- Keeps spray off the batteries and drive of a greenhouse cart. Datum: the deck's top, on the centreline, at the mast post's rear face.
- The handle's tubes start 608 mm behind the post.
- Batteries: 127 mm wide, from 14 to 395 mm back, 90 mm high. Their terminals reach 116 mm, the first 29 mm back.
- Motor with its chain hood: from 452 to 574 mm back, 100 mm high, reaching 143 mm to the right.
- Two valve levers, 96 and 139 mm left of centre and 394 mm back, must be reached with the cover on.
- A cable loom enters at the rear 112 mm right, a thin lead 104 mm left.
- Two M4 threads in the deck's rear tab, 30 mm each side of centre and 9.8 mm up.
- The batteries are charged covered: at least 9 cm² of vent, high up.
- Removed by hand, hosed down.
- 300 a year.

At 300 a year an injection mould this size can't be paid for, and folded steel would be heavy to lift off. So the cover is vacuum formed from 3.5 mm ABS over a raised tool and ends up about 2 mm thick. That asks for 3 degrees of draft and rounded edges.

The contents set the plan: 152 mm wide over the batteries and 316 mm over the motor, with slanted shoulders between. At 605.5 mm long it fits between post and handle. The roof drops toward the front but clears the first terminals. A stepped rim, 18 mm high, stiffens the trimmed edge.

The openings are cut afterwards. A 78 × 30 mm notch in the left shoulder frees the valve levers, two notches in the rear rim pass the cables, and two holes take thumb screws. Hydrogen rises, so fourteen 10 mm vents, 11 cm² in all, sit near the top of the right wall.

The model, in CadQuery:

```python
"""Cover.

x runs to the left, y to the rear and z up from the rim, which stands on the deck. The post's rear face is at y = -119.
TOP, DECK_Z, COVER_ROOF's heights and VENT_Z count from the floor, 305 mm below the deck's top.
"""

from math import dist
import cadquery as cq

SIDES = (1, -1)
PLATE = 3
CLEAR = {3: 3.4, 4: 4.5, 5: 5.5, 6: 6.6, 8: 9}  # clearance holes
FRONT = -116
TOP = 302
DECK_Z = TOP + PLATE
COVER_PLAN = [(76, FRONT - 2.5, 17), (76, 210, 15), (158, 308, 20), (158, 487, 20)]
COVER_ROOF = [(FRONT, 417), (-10, 449), (487, 465)]
COVER_WALL, COVER_DRAFT, COVER_EDGE, COVER_RIM, COVER_STEP = 2, 3, 11, 18, 2
COVER_SCREW_X, COVER_SCREW_UP, COVER_GAP = 30, 6.5, 0.1  # thumb screws and the play under the trimmed rim
LOOM_NOTCH_X, LOOM_NOTCH_D, LEAD_NOTCH_X, LEAD_NOTCH_D = -112, 50, 104, 14
COCK_NOTCH, COCK_NOTCH_H, COCK_NOTCH_R = (24, 102), 30, 5  # along the slanted wall, from its front corner
VENT_D, VENT_Y, VENT_Z, VENT_PITCH, VENTS = 10, 338, 441, 18, (7, 2)  # high in the right wall, where the charging batteries' hydrogen gathers

DECK_TAB_Y = COVER_PLAN[3][1] - COVER_WALL - 2 * PLATE - 0.2


def both(points):
    """A half outline on +x, completed by its mirror image."""
    return points + [(-x, *rest) for x, *rest in reversed(points)]


def drafted(points, by, height):
    """A convex outline moved in by an amount and extruded with the cover's draft."""
    sketch = cq.Workplane("XY").polyline(points).close()
    if by:
        sketch = sketch.offset2D(-by, "intersection")
    return sketch.extrude(height, taper=COVER_DRAFT)


def plan_block(by, height):
    """The cover's plan with sharp corners: a narrow front and a wide rear that tapers into it."""
    (x0, y0), (x1, y1), (x2, y2), (x3, y3) = [p[:2] for p in COVER_PLAN]
    tip = y1 - x1 * (y2 - y1) / (x2 - x1)  # where the slanted walls would meet
    front = drafted(both([(x0, y0), (x1, y2)]), by, height)
    rear = drafted([(0, tip), (x2, y2), (x3, y3), (-x3, y3), (-x2, y2)], by, height)
    return front.union(rear)


def round_corners(body, by):
    """Rounds the upright edges, the inner corners with a growing radius."""
    for k, (x, y, radius) in enumerate(COVER_PLAN):
        body = (
            body.edges()
            .filter(
                lambda e: abs(e.tangentAt(0.5).z) > 0.9
                and dist((abs(e.Center().x), e.Center().y), (x, y)) < 30
            )
            .fillet(radius + (by if k == 1 else -by))
        )
    return body


def cover_body(inset):
    """The cover as a solid, with every face moved in by inset; z = 0 is its rim."""
    (y0, z0), (y1, z1), (y2, z2) = [(y, z - DECK_Z - inset) for y, z in COVER_ROOF]
    under_roof = (
        cq.Workplane("YZ", origin=(-200, 0, 0))
        .polyline([(y0 - 5, -5), (y2, -5), (y2, z2), (y1, z1), (y0 - 5, z0)])
        .close()
        .extrude(400)
        .edges(cq.selectors.NearestToPointSelector((0, y1, z1)))
        .fillet(150 - inset)
    )
    dome = plan_block(COVER_STEP + inset, z2 + 5).intersect(under_roof)
    dome = round_corners(dome, COVER_STEP + inset)
    roof = dome.faces().filter(lambda f: f.normalAt().z > 0.8).vals()
    edges = [e for f in roof for e in f.Edges()]
    outer = [e for e in edges if sum(e.isSame(o) for o in edges) == 1]
    dome = dome.newObject(outer).fillet(COVER_EDGE - inset)

    body = plan_block(inset, COVER_RIM + COVER_STEP + 1 - 0.6 * inset)
    body = round_corners(body, inset).faces(">Z").edges().chamfer(COVER_STEP + 1)
    return body.union(dome)


# The notches in the rim for the loom and the valve's lead
rear_plane = cq.Workplane("XZ", origin=(0, COVER_PLAN[3][1] + 14, 0))
loom_notch = rear_plane.center(LOOM_NOTCH_X, 0).circle(LOOM_NOTCH_D / 2).extrude(30)
lead_notch = (
    cq.Workplane("XZ", origin=(0, COVER_PLAN[3][1] + 14, 0))
    .center(LEAD_NOTCH_X, 0)
    .circle(LEAD_NOTCH_D / 2)
    .extrude(30)
)

vents = (
    cq.Workplane("YZ", origin=(-COVER_PLAN[3][0], 0, 0))
    .pushPoints([
        (VENT_Y + k * VENT_PITCH, VENT_Z - DECK_Z - row * VENT_PITCH)
        for row in range(VENTS[1])
        for k in range(VENTS[0])
    ])
    .circle(VENT_D / 2)
    .extrude(30)
)

# The two screw holes, square to the drafted rear wall
screw_holes = (
    cq.Workplane("XY", origin=(0, DECK_TAB_Y, 2 * PLATE))
    .transformed(rotate=(90 + COVER_DRAFT, 0, 0))
    .transformed(offset=(0, 0, -2 * PLATE - 6))
    .pushPoints([(s * COVER_SCREW_X, COVER_SCREW_UP) for s in SIDES])
    .circle(CLEAR[5] / 2)
    .extrude(30)
    .translate((0, 0, -PLATE - COVER_GAP))
)

SLANT = cq.Vector(*COVER_PLAN[2][:2]) - cq.Vector(*COVER_PLAN[1][:2])
SLANTED_WALL = cq.Plane(
    origin=(*COVER_PLAN[1][:2], 0), xDir=SLANT, normal=SLANT.cross(cq.Vector(0, 0, 1))
)  # x along its rim, y up, z outward

start, end = COCK_NOTCH
cock_notch = (
    cq.Workplane(SLANTED_WALL)
    .workplane(offset=-10)
    .polyline([(start, 0), (end, 0), (end, COCK_NOTCH_H), (start, COCK_NOTCH_H)])
    .close()
    .extrude(20)
    .edges(cq.selectors.ParallelDirSelector(SLANTED_WALL.zDir))
    .edges(">Z")
    .fillet(COCK_NOTCH_R)
)

result = (
    cover_body(0)
    .cut(cover_body(COVER_WALL))
    .cut(loom_notch)
    .cut(lead_notch)
    .cut(vents)
    .cut(screw_holes)
    .cut(cock_notch)
)
```
